Between the copper and the iron of a servo motor's stator lies this insulator, two to a tooth, one on each flank. Seen from the shaft axis, the tooth's flank runs 2.05 mm from its middle line between radii 16.7 and 23.6, ends inward in a tip that overhangs by 0.95 mm at a 25 degree slope, and outward in a flat yoke face that reaches the slot's middle at 15 degrees, where the next tooth's coil begins; the iron is 21 mm long, and the coil's end supports overhang the flank 1.1 mm beyond each end. It must part windings of different phases on a 325 V bus at up to 110 °C, take as little room as it can, and let the winder reach the tooth; 288,000 are needed a year.

Copper room is scarce, so the liner is a 0.2 mm polyester film, cut on a steel-rule die and folded hot. The section is constant, so every fold is a straight line.

It follows the iron: a lip of 1.9 mm behind the tooth's tip, the flank, the yoke face, then a flap that returns along the slot's middle to radius 16.5. The lip reaches past the tip's edge. The flap stands open while the coil is wound and then closes over it. The next coil has a flap of its own, so two films, 0.4 mm together, lie between phases, and none of the yoke is bare to the wire. A gap of 0.04 mm is left between the two flaps.

At 22.8 mm it is 0.9 mm longer than the iron at each end, which lengthens the creep path and still leaves 0.2 mm under the end supports. The inner bend radius is 0.2 mm.

The part in CadQuery (millimetres):

```python
"""Slot liner. Shuts one side of a coil in. Its creased flap is held open by the winder and then closes over the coil, so two films lie between the phases and none of the yoke is bare to the wire."""

import math
import cadquery as cq

TEETH = 12
SHEET = 0.5
SHEETS = 42
TOOTH_WIDE = 4.1
TIP_BACK = 16.7
TIP_SLOPE = 25
SLOT_FLOOR = 23.6
LINER_THICK, LINER_BEND, LINER_TIP, LINER_FLAP_R, LINER_GAP, LINER_OVER = 0.2, 0.2, 1.9, 16.5, 0.04, 0.9
STACK = SHEETS * SHEET


def tan(degrees):
    return math.tan(math.radians(degrees))


def rotate(x, y, degrees):
    c, s = math.cos(math.radians(degrees)), math.sin(math.radians(degrees))
    return x * c - y * s, x * s + y * c


def liner_corners(inset):
    """Along a face of the liner, inset from the iron: the lip behind the tip, the flank, the yoke, and the flap on the slot's middle."""
    half, side = 180 / TEETH, LINER_GAP / 2 + inset
    flank, floor = TOOTH_WIDE / 2 + inset, SLOT_FLOOR - inset
    lip_x, lip_y = rotate(inset, LINER_TIP, TIP_SLOPE)
    lip = (TIP_BACK + lip_x, TOOTH_WIDE / 2 + lip_y)
    flap = rotate(LINER_FLAP_R, -side, half)
    return [lip, (TIP_BACK + inset * tan((90 - TIP_SLOPE) / 2), flank), (floor, flank), (floor, floor * tan(half) - side / math.cos(math.radians(half))), flap]


def bends(body, corners, radius):
    """Round the upright edges at the inner corners of one face of the liner."""
    points = [cq.Vector(x, y, 0) for x, y in corners[1:-1]]
    return (
        body.edges("|Z")
        .filter(lambda e: any((e.Center() - p).Length < 0.001 for p in points))
        .fillet(radius)
    )


outside, inside = liner_corners(0), liner_corners(LINER_THICK)
length = STACK + 2 * LINER_OVER
liner = (
    cq.Workplane("XY")
    .workplane(offset=-length / 2)
    .polyline(outside + inside[::-1])
    .close()
    .extrude(length)
)
liner = bends(liner, outside, LINER_BEND + LINER_THICK)
liner = bends(liner, inside, LINER_BEND)

result = liner
```
